At the back of a motor's encoder cover, a hole on the shaft's axis lets a fitter reach a screw with a hex key, and it must be closed again against dust and splash. The aluminium cover has an M8 x 1 thread that ends 11 mm below its back face, under a round seat 11.7 mm wide and 2 mm deep that holds a sealing ring 8.2 x 11.4 x 1 mm. The closure carries no load beyond its own tightening with a screwdriver, is opened only for service, and is needed 6,000 times a year.

A small round part with a fine thread is quickest from bar, so the plug is turned, threaded and parted off in free-cutting brass, then nickel plated.

The head is 11 mm across. It covers nearly the whole sealing ring and still drops into the 11.7 mm seat. At 1.5 mm high, on a 1 mm ring in a 2 mm seat, it stands only 0.5 mm out of the cover.

Under the head a relief, 6.6 mm across and 1.6 mm long, ends the thread. The cover's thread starts 1 mm under the head, and a run-out there would bind in it before the head pressed on the ring. The shank is 10 mm long and ends level with the cover's thread; a 0.7 mm chamfer starts it. Two crossed slots, 4.5 mm long and 1.2 mm wide and deep, take the screwdriver. They are milled, as the lathe's cut cannot form them.

The model, in FreeCAD:

```python
"""Centre plug. M8 x 1; z = 0 is the underside of its head."""

import FreeCAD as App
import Part
from FreeCAD import Vector

PLUG_THREAD = 8
PLUG_L = 10
PLUG_HEAD_D = 11
PLUG_HEAD_H = 1.5
PLUG_SLOT = (4.5, 1.2, 1.2)
PLUG_RELIEF = (6.6, 1.6)
PLUG_CHAMFERS = (0.7, 0.4)


def half_section(*points):
    """Half of a turned section, from (radius, z) points."""
    corners = [Vector(r, 0, z) for r, z in points]
    return Part.Face(Part.makePolygon(corners + corners[:1]))


def slot(length, width, depth, z):
    """Round-ended slot along x, from z down; length is overall."""
    x, y = (length - width) / 2, width / 2
    a, b, c, d = Vector(-x, -y, z), Vector(x, -y, z), Vector(x, y, z), Vector(-x, y, z)
    outline = Part.Wire([
        Part.LineSegment(a, b).toShape(),
        Part.Arc(b, Vector(x + y, 0, z), c).toShape(),
        Part.LineSegment(c, d).toShape(),
        Part.Arc(d, Vector(-x - y, 0, z), a).toShape(),
    ])
    return Part.Face(outline).extrude(Vector(0, 0, -depth))


r, relief_r, head_r, (tip, edge) = PLUG_THREAD / 2, PLUG_RELIEF[0] / 2, PLUG_HEAD_D / 2, PLUG_CHAMFERS
plug = half_section((0, -PLUG_L), (r - tip, -PLUG_L), (r, tip - PLUG_L), (r, -PLUG_RELIEF[1]), (relief_r, -PLUG_RELIEF[1]), (relief_r, 0),
                    (head_r, 0), (head_r, PLUG_HEAD_H - edge), (head_r - edge, PLUG_HEAD_H), (0, PLUG_HEAD_H))
plug = plug.revolve(Vector(0, 0, 0), Vector(0, 0, 1), 360)

# cross recess, milled as two slots
recess = slot(*PLUG_SLOT, PLUG_HEAD_H)
recess = recess.fuse(recess.rotated(Vector(0, 0, 0), Vector(0, 0, 1), 90)).removeSplitter()
plug = plug.cut(recess).removeSplitter()

result = plug
Part.show(result)
```
